Design the hand lever that clamps an instrument's foot to a steel dovetail rail. Take the pivot's axis and the underside of the foot's lug as datum.

- Pivot: vertical journal, 11.88 mm diameter, 7.8 mm long, between the lug and a 17 mm screw head below. A wave washer 18 mm across takes the top 0.8 mm.
- Lug: 10 mm thick, with a 9.5 mm nose round the pivot and sides at 45 degrees.
- Rail: its top edge is level with the datum and 12 mm from the pivot. The flank slopes away below at 60 degrees to the horizontal.
- 40 N from a gloved thumb, 35 mm out, must press on the flank with at least 350 N. It must stay shut by itself and survive 60 N.
- Take up 1 mm of wear and tolerance; open, clear the rail by 1 mm.
- The rail is dry and often gritty.
- 300 needed yearly.

A cam with a gentle slope both multiplies the thumb's force and locks. Mine has a 12.8 mm radius set 0.8 mm off the pivot, so its slope never exceeds 3.6 degrees. A bonded dry film with friction near 0.1 holds up to 5.7 degrees. Lift and friction resist with an arm of about 3 mm, so 40 × 35 / 3 gives some 470 N. The cam's face slants like the flank, and its lobe runs on past the shut position to take up wear. Turned away, it clears the rail by 1.6 mm.

The arm is 3 mm thick and passes under the lug; the paddle rises only from 14 mm out, beyond the lug's nose. At 60 N the arm bends at 60 × 25.5 / 40.7 = 37.6 MPa beside the hub and twists at about 25 MPa, little for hardened 420.

This shape suits investment casting. Only the cam and the 12 mm bore are machined, before hardening to 48 HRC.

The model, in CadQuery:

```python
"""Lever, measured from its pivot's axis and the top of its hub, which lies 0.8 below the lug's underside.

The rail is toward -Y. With stock on the cam and no hole, it is the casting.
"""

from math import cos, radians, sin, tan
import cadquery as cq

RAIL_W, FLANK = 48, 60  # width across the rail's top
HOOK_Y = -27  # the rail's far top edge, where the foot's fixed hook holds it
PIVOT_Y = 33  # like HOOK_Y, measured from the axis of the post that stands on the foot
SLANT = 1 / tan(radians(FLANK))
LEVER_SHUT = 25  # on the rail: here the thumb's push also draws the hook home
WAVE_GAP = 0.8  # the wave washer's working height: 1.4 free, so it presses with 25 N
HUB_R, HUB_T, HUB_HOLE = 9.5, 7, 12
LOBE_L, LOBE_BACK, LOBE_FRONT, LOBE_BLEND = 18, 12, 4, 30  # the cam runs on past shut, to take up 1 mm of play
CAM_OFFSET, CAM_LAND = 0.8, 3  # slope under 4 degrees, so it locks itself
CAM_R = PIVOT_Y - HOOK_Y - RAIL_W + WAVE_GAP * SLANT + CAM_OFFSET * sin(radians(LEVER_SHUT))  # tight on the rail
ARM_T, ARM_L, ARM_ROOT, ARM_END, ROOT_R = 3, 46.5, 5, 2.6, 0.6
PADDLE_T, PADDLE_R, PADDLE_EDGE = 3.5, 1.5, 1
PADDLE_ROOT, PADDLE_KNEE, PADDLE_PEAK, PADDLE_TIP = 14, 5.5, (20.5, 18), (45.5, 13)

stock = 0

r_top = CAM_R + stock
r_foot = r_top + (HUB_T - CAM_LAND) * SLANT
blend = radians(LOBE_BLEND)

cam = (
    cq.Workplane("XZ", origin=(CAM_OFFSET, 0, 0))
    .polyline([(0, 0), (r_top, 0), (r_foot, CAM_LAND - HUB_T), (r_foot, -HUB_T), (0, -HUB_T)])
    .close()
    .revolve(360, (0, 0, 0), (0, 1, 0))
)

# the lobe fans out from the hub
lobe = (
    cq.Workplane("XY")
    .polyline([(-LOBE_BACK, -LOBE_L), (LOBE_L, -LOBE_L), (LOBE_L, -LOBE_FRONT),
               (HUB_R * cos(blend), HUB_R * sin(blend)), (-HUB_R, 0)])
    .close()
    .extrude(-HUB_T)
    .union(cq.Workplane("XY").circle(HUB_R).extrude(-HUB_T))
)

# it passes under the lug
arm = (
    cq.Workplane("XY")
    .polyline([(-ARM_ROOT, 0), (ARM_ROOT, 0), (ARM_END, ARM_L), (-ARM_END, ARM_L)])
    .close()
    .extrude(-ARM_T)
    .edges("|Z").edges(">Y")
    .fillet(PADDLE_R)
)

paddle = (
    cq.Workplane("YZ")
    .polyline([(PADDLE_ROOT, 0), (PADDLE_TIP[0], 0), PADDLE_TIP, PADDLE_PEAK, (PADDLE_ROOT, PADDLE_KNEE)])
    .close()
    .extrude(PADDLE_T / 2, both=True)
    .edges("|X and (not <Z)")
    .fillet(PADDLE_R)
)

lever = (
    cam.intersect(lobe)
    .union(arm)
    .edges("%CIRCLE")
    .filter(lambda e: abs(e.Center().z + ARM_T) < 1e-4 and e.radius() > PADDLE_R + 1)
    .fillet(ROOT_R)
    .union(paddle)
    .edges()
    .filter(lambda e: e.Center().z > 1 and abs(e.Center().x) > 1)
    .fillet(PADDLE_EDGE)
    # the foot of the paddle
    .edges(cq.selectors.BoxSelector((-PADDLE_T, PADDLE_ROOT - 0.1, -0.1),
                                    (PADDLE_T, PADDLE_TIP[0] + 0.1, 0.1), boundingbox=True))
    .fillet(ROOT_R)
)
if not stock:
    lever = lever.copyWorkplane(cq.Workplane("XY")).hole(HUB_HOLE)

result = lever
```
